Two of these halves close round the twelve cylinders of a pipette head and join them to its neck; 8,000 are needed a year. Heights run from the underside of the cylinders' flanges, and the halves meet on the plane of the cylinder axes: at 9 mm pitch there are barrels, 7.1 mm wide and 6.93 mm at -8 mm, under flanges 8.6 mm across and 5.5 mm high, the neck has a 9.5 mm foot with flats 7.6 mm apart from 39.5 to 44 mm, a 7 mm groove up to 47 mm and a 9.5 mm shoulder above, and a piston bar of 107 x 11 mm moves between 8.2 and 38.5 mm. The pair must fit a sliding sleeve, 111.2 x 15.1 mm inside at -8 mm and wider above, bear 120 N upward through all the cones or 60 N on an end one, 49.5 mm off the axis, and stand steam at 121 °C.

Each half is an open tray, 110.6 mm wide and 7.3 mm deep with walls near 1.4 mm, which leaves the piston bar its room. One moulding serves as both halves: each screw's clearance hole has a pilot hole at the mirrored place, so a half turned over meets its twin. That saves a second large mould.

Two cross ribs hold the cylinder flanges. Their draft narrows the gap from 5.54 mm at the joint to 5.42 mm at the floor, so closing the halves wedges the 5.5 mm flanges tight. The barrel seats are 0.02 mm small on the radius, for the same grip. The four lower screws pass between barrels, where 2 mm is free for a 1.7 mm screw.

The neck is held at its foot and in its groove, against rocking, and its flats stop it turning. The 120 N passes to its shoulder, which would take 3.7 MPa over its full 32 mm². But the 0.6° draft of the halves' end faces leaves 0.05 mm open at the shoulder's edge, so they bear first beside the joint. On a quarter of the area the mean is 15 MPa, still far below the strength of the glass-filled PP, some 80 MPa when cool. Rocking, 60 x 49.5 = 2,970 N mm, remains to be tested.

Injection-moulded PP with 30% glass gives the thin walls stiffness and bears the steam.

CAD program (CadQuery, mm):

```python
"""Chassis. One half; the other is the same moulding turned over.

X runs up from the cones' ends, so the brief's heights start at x = 33; the halves meet at z = 0.
"""

import math
import cadquery as cq

DRAFT = 0.6
SLOPE = math.tan(math.radians(DRAFT))
CHANNELS, PITCH = 12, 9  # one row of an SBS 96-well plate
CHANNEL_Y = [PITCH * (k - (CHANNELS - 1) / 2) for k in range(CHANNELS)]
BAR_RISE = 0.5
SHOULDER_X = 33
GLAND_X = 35
BARREL = [(14.5, 3.35), (SHOULDER_X, 3.55)]
MOUTH_X = 37.6
RETAINER_T = 0.9
CHASSIS_X, CHASSIS_TOP, CHASSIS_W, CHASSIS_T, CHASSIS_WALL = 25, 80, 110.6, 7.3, 1.4
NIP = 0.02  # by which the screws close the chassis on cylinders and neck
SCREWS, SCREW_Z = [(28.9, 18), (28.9, 45), (76.3, 9), (76.3, 46)], 3.9
HEAD_SCREW_L = 10
PILOT_D = 1.36
CLEARANCE_D = 1.9
BAR_X = 64
BAR_BOSS = 8
NECK_X, NECK_D, NECK_GROOVE_D, NECK_FLATS, NECK_FOOT = BAR_X + BAR_BOSS + BAR_RISE, 9.5, 7, 7.6, 4.5
WALL = 1.5


def block(x, y, z):
    """A block between the pairs x and y that rises from z[0] to z[1] with draft."""
    length, width = x[1] - x[0], y[1] - y[0]
    lean = 2 * SLOPE * abs(z[1] - z[0])
    return (
        cq.Workplane("XY", origin=(sum(x) / 2, sum(y) / 2, z[0]))
        .rect(length, width)
        .workplane(offset=z[1] - z[0])
        .rect(length - lean, width - lean)
        .loft(ruled=True)
    )


y, floor, foot, rim = CHASSIS_W / 2, CHASSIS_T - WALL, NECK_X + NECK_FOOT, MOUTH_X + RETAINER_T

chassis = block((CHASSIS_X, CHASSIS_TOP), (-y, y), (0, CHASSIS_T))
chassis = chassis.faces(">Z").edges("<Y or >Y").fillet(1.6)
chassis = chassis.cut(
    block((CHASSIS_X + CHASSIS_WALL, CHASSIS_TOP - CHASSIS_WALL), (1.25 - y, y - 1.25), (0, floor))
)
for x in ((SHOULDER_X - 1.6, SHOULDER_X + 2 * NIP), (rim - 2 * NIP, rim + 1.8)):  # the draft of these ribs wedges the cylinders' flanges
    chassis = chassis.union(block(x, (0.8 - y, y - 0.8), (floor, 0)))
chassis = (
    chassis
    .union(block((foot, CHASSIS_TOP - 0.5), (-9, 9), (floor, 0)))
    .union(block((NECK_X + 0.1, NECK_X + 2.2), (-9, 9), (floor, 0)))
    .union(block((NECK_X + 1, foot + 1), (-4, 4), (floor, NECK_FLATS / 2 + 0.03)))
)

for x, side in SCREWS:
    for y_boss, end in zip((side, -side), (2.2, 1.4) if x < SHOULDER_X else (0, 0)):  # between cylinders, a boss joins wall and rib, which take the clamp
        boss = cq.Solid.makeCone(2.65, 2.75, floor - end, pnt=cq.Vector(x, y_boss, end))
        chassis = chassis.union(cq.Workplane(obj=boss))
chassis = (
    chassis.copyWorkplane(cq.Workplane("XY", origin=(0, 0, CHASSIS_T)))
    .pushPoints(SCREWS)
    .cboreHole(CLEARANCE_D, 3.5, CHASSIS_T - SCREW_Z, CHASSIS_T)
)
pilots = (
    cq.Workplane("XY")
    .pushPoints([(x, -side) for x, side in SCREWS])
    .circle(PILOT_D / 2)
    .extrude(HEAD_SCREW_L - SCREW_Z + 0.5)
)
chassis = chassis.cut(pilots)

barrel = (
    cq.Workplane("XY")
    .polyline([
        (BARREL[0][0], 0),
        *((x, r - NIP) for x, r in BARREL),
        (GLAND_X, BARREL[1][1]),
        (GLAND_X, 3),
        (rim + 3, 3),
        (rim + 3, 0),
    ])
    .close()
    .revolve(360, (0, 0, 0), (1, 0, 0))
)
for channel in CHANNEL_Y:
    chassis = chassis.cut(barrel.translate((0, channel, 0)))

# the neck is gripped at its foot and in its groove
neck = (
    cq.Workplane("YZ", origin=(NECK_X, 0, 0))
    .circle(NECK_D / 2 - NIP)
    .extrude(3)
    .intersect(cq.Workplane("YZ", origin=(NECK_X, 0, 0)).rect(NECK_D, NECK_FLATS + 0.06).extrude(3))
)
groove = cq.Workplane("YZ", origin=(foot - 1, 0, 0)).circle(NECK_GROOVE_D / 2 - NIP).extrude(5)
chassis = chassis.cut(neck).cut(groove)

result = chassis
```
